This member ties the two sides of a welded frame together and passes the load of a lifting deck down to the chassis.

Measure from its middle. The frame's side tubes, 40 mm high, have their inner faces 250 mm to each side, and its top and bottom must be flush with them. At 140 mm to each side, a leg of 40 × 40 mm tube stands on top, and a foot plate 50 mm wide lies directly below.

Each leg presses down with up to 3.6 kN. When a pallet hits its stop, the leg also pushes with 0.9 kN square to this member, 158 mm above it. All joints are welded and the frame is painted afterwards, indoors. Two go into each vehicle, 120 a year.

Flush faces and a 40 mm height call for the same square tube as the frame: 40 × 40 mm in S235, sawn to 500 mm. Nothing else needs shaping.

The legs stand right over the feet, so the tube isn't bent; its two upright walls work as short columns. The sideways push makes 0.9 kN × 158 mm = 142 N m, or 3.7 kN on one wall. With half of the leg's load that is 5.5 kN on 40 × 2 mm of wall, or 69 MPa. A 2 mm wall is enough for that; how far the push leans the tube's section over is to be tested.

The ends are closed by welding to the side tubes. A 4 mm vent in the middle of the top wall lets the hot air out while the last seam is made.

CAD program (CadQuery, mm):

```python
"""Cross tube."""

import cadquery as cq

TUBE, TUBE_R = 40, 4  # square tube of the frames and its corners
LIGHT_WALL = 2
VENT = 4
PEDESTAL_W = 580
long = PEDESTAL_W - 2 * TUBE
wall = LIGHT_WALL
section = (TUBE, TUBE)
holes = [(0, VENT)]

bore = (
    cq.Workplane("XY")
    .box(long, section[0] - 2 * wall, section[1] - 2 * wall)
    .edges("|X")
    .fillet(TUBE_R - wall)
)
tube = cq.Workplane("XY").box(long, *section).edges("|X").fillet(TUBE_R).cut(bore)
for x, d in holes:
    tube = tube.faces(">Z").workplane(origin=(x, 0, 0)).hole(d, wall + 1)

result = tube
```
